This pivot carries one side of a tilting camera pod in a sewer camera and turns it. Distances run outward along the tilt axis from the pod's centre.

- Pod wall: a D-shaped hole, 5.54 with a 0.7 flat, from 7.2 to 9.1; then a bore of 7.05 to 11.7, with a 0.3 chamfer at its mouth.
- Fork cheek: bore 8.1 from 12 to 13.85, with a 0.3 chamfer at its outer end; ball bearing 8 x 12 x 2.5 from 14 to 16.5, inner ring 9.1 across.
- Tilt gear: bore 5.04, free to slip at 0.19 N m. Its 0.9 web starts at 17.9, between friction rings 9 x 14.8 x 0.4. A 0.5 washer that must not turn on the pivot and two disc springs, 0.75 high together, press with 52 N.
- The cover leaves a hole of 6 mm for the end, to 22.6.
- Water at 2 bar fills the gap between pod and cheek; both sides stay dry.
- It goes in from outside and must come out for service.
- 400 a year.

One turned piece of stainless 304 does three jobs: it drives the pod, seals two walls and carries the slip clutch. Its diameters grow inward to outward, 5.5, 7 and 8 mm, so it slides in through the cheek with its seals on.

The tip has a 0.7 flat for the pod's D-hole, and a groove for a 4 mm E-clip inside the wall. The 7 and 8 mm parts each have an O-ring groove for 1 mm cord, squeezed by a fifth. The outer groove is closed on both sides and ends before the cheek's bore does. A 9.1 mm shoulder stops against the bearing's inner ring only.

Outside the bearing, a 14.5 mm flange backs the first friction ring. The gear runs on a 5 mm stub. A 0.5 flat on it holds the washer from turning, and a second clip groove keeps the springs at their height. The stub ends at 22.4, just short of the cover.

The model, in build123d:

```python
"""Drive trunnion."""

import math
from build123d import *

UP, DOWN = (Align.CENTER, Align.CENTER, Align.MIN), (Align.CENTER, Align.CENTER, Align.MAX)


def segments(points, closed=True):
    """Lines and arcs (start, end, centre, turn) through points. A third value rounds a corner; a bare number between two points is an arc's radius, positive to the left."""
    knots, bulge = [], {}
    for p in points:
        if isinstance(p, tuple):
            knots.append(p)
        else:
            bulge[len(knots) - 1] = p
    ends = []
    for k, p in enumerate(knots):
        here = complex(*p[:2])
        if len(p) == 2:
            ends.append((here, here, None, 0))
            continue
        a, b = here - complex(*knots[k - 1][:2]), complex(*knots[(k + 1) % len(knots)][:2]) - here
        a, b = a / abs(a), b / abs(b)
        turn = math.atan2((b / a).imag, (b / a).real)
        side, back = math.copysign(1, turn), p[2] * math.tan(abs(turn) / 2)
        ends.append((here - a * back, here + b * back, here - a * back + a * 1j * side * p[2], side))
    out = []
    for k, end in enumerate(ends):
        if end[2] is not None:
            out.append(end)
        a, b = end[1], ends[(k + 1) % len(ends)][0]
        if abs(b - a) < 1e-6 or (k == len(ends) - 1 and not closed):
            continue
        if k in bulge:
            side, rise = math.copysign(1, bulge[k]), math.sqrt(max(bulge[k] ** 2 - abs(b - a) ** 2 / 4, 0))
            out.append((a, b, (a + b) / 2 + (b - a) / abs(b - a) * 1j * side * rise, side))
        else:
            out.append((a, b, None, 0))
    return out


def outline(points, plane=Plane.XY):
    with BuildSketch(plane) as sketch:
        with BuildLine():
            for a, b, centre, side in segments(points):
                if centre is None:
                    Line((a.real, a.imag), (b.real, b.imag))
                else:
                    mid = centre - (b - a) / abs(b - a) * 1j * side * abs(a - centre)
                    ThreePointArc((a.real, a.imag), (mid.real, mid.imag), (b.real, b.imag))
        make_face()
    return sketch.sketch


def section(points):
    """Half a turned piece, as (radius, z)."""
    return outline(points, Plane.XZ)


BEARINGS = {"6802": (15, 17.9, 24, 5), "6804": (20, 23.8, 32, 7), "688": (8, 10.6, 16, 5), "MR128": (8, 9.1, 12, 2.5)}  # bore, inner ring, outside, width


def groove(r, z, width, depth):
    """A groove in a shaft's profile, from z on."""
    return [(r, z), (r - depth, z), (r - depth, z + width), (r, z + width)]


CLUTCH_WASHER_T, LINING_T = 0.5, 0.4
SLOT = 24
CHEEK = 16.5
SHELL_ROOM = (24, 14.4, 4)
TRUNNION_D, TRUNNION_PIN, TRUNNION_KEY, TRUNNION_FLAT, TRUNNION_IN, TRUNNION_STEP, GEAR_Y = 8, 7, 5.5, 0.7, 5.3, 9.1, CHEEK + 0.3
E_CLIP, PIN_GROOVE_Z, PIN_GROOVE = (9, 4, 0.7), 9.8, (1.4, 0.78)  # DIN 6799
CLIP_PLAY = 0.1  # between the tip's E-clip and the pod's wall
E_CLIP_Z, INNER_LAND = SHELL_ROOM[1] / 2 - CLIP_PLAY - E_CLIP[2], BEARINGS["MR128"][1] / 2
CLIP_CUT = (E_CLIP[2] + 0.05, (TRUNNION_KEY - E_CLIP[1]) / 2)
TILT_GLAND_Z, TILT_GLAND = 12.3, (1.2, 0.75)  # a closed groove for an O-ring 6.5 x 1, which is squeezed by a fifth; 0.05 is open on each side of it
TRUNNION_GROOVES = [groove(TRUNNION_KEY / 2, E_CLIP_Z, *CLIP_CUT), groove(TRUNNION_PIN / 2, PIN_GROOVE_Z, *PIN_GROOVE), groove(TRUNNION_D / 2, TILT_GLAND_Z, *TILT_GLAND)]
TRUNNION = [(TRUNNION_KEY / 2 - 0.3, TRUNNION_IN), (TRUNNION_KEY / 2, TRUNNION_IN + 0.3), *TRUNNION_GROOVES[0], (TRUNNION_KEY / 2, TRUNNION_STEP), (TRUNNION_PIN / 2 - 0.2, TRUNNION_STEP), (TRUNNION_PIN / 2, TRUNNION_STEP + 0.2),
            *TRUNNION_GROOVES[1], (TRUNNION_PIN / 2, SLOT / 2 - 0.5), (TRUNNION_D / 2, SLOT / 2), *TRUNNION_GROOVES[2], (TRUNNION_D / 2, CHEEK), (INNER_LAND, CHEEK)]
STUB_D = 5
STUB_FLAT = 0.5
STUB_END = 22.4
CLUTCH_D = 14.5
CLUTCH_FLANGE = 0.7
GEAR_WEB = 0.9
DISC_SPRING = (10, 5.2, 0.25, 0.375)
TILT_LININGS_Y = (GEAR_Y + CLUTCH_FLANGE, GEAR_Y + CLUTCH_FLANGE + LINING_T + GEAR_WEB)
D_WASHER_Y = TILT_LININGS_Y[1] + LINING_T
SPRINGS_Y = D_WASHER_Y + CLUTCH_WASHER_T
STUB_CLIP_Y, STUB_FLAT_Y = SPRINGS_Y + 2 * DISC_SPRING[3], D_WASHER_Y - 0.3
STUB_GROOVE = groove(STUB_D / 2, STUB_CLIP_Y - 0.05, CLIP_CUT[0], (STUB_D - E_CLIP[1]) / 2)
STUB = [(INNER_LAND, GEAR_Y), (CLUTCH_D / 2, GEAR_Y), (CLUTCH_D / 2, TILT_LININGS_Y[0]), (STUB_D / 2, TILT_LININGS_Y[0]), *STUB_GROOVE, (STUB_D / 2, STUB_END - 0.2), (STUB_D / 2 - 0.2, STUB_END)]


def trunnion(side, behind):
    """Pin and journal, and what lies behind them; the pin's flat looks along x, or against it."""
    with BuildPart() as part:
        revolve(section([(0, TRUNNION_IN), *TRUNNION, *behind, (0, behind[-1][1])]), Axis.Z)
        with Locations((side * (TRUNNION_KEY / 2 - TRUNNION_FLAT + 1), 0, TRUNNION_STEP)):
            Box(2, TRUNNION_KEY, TRUNNION_STEP, align=DOWN, mode=Mode.SUBTRACT)
    return part.part


with BuildPart() as part:
    add(trunnion(1, STUB))
    with Locations((STUB_D / 2 - STUB_FLAT + 1, 0, STUB_FLAT_Y)):
        Box(2, STUB_D, STUB_END, align=UP, mode=Mode.SUBTRACT)

result = part.part
```
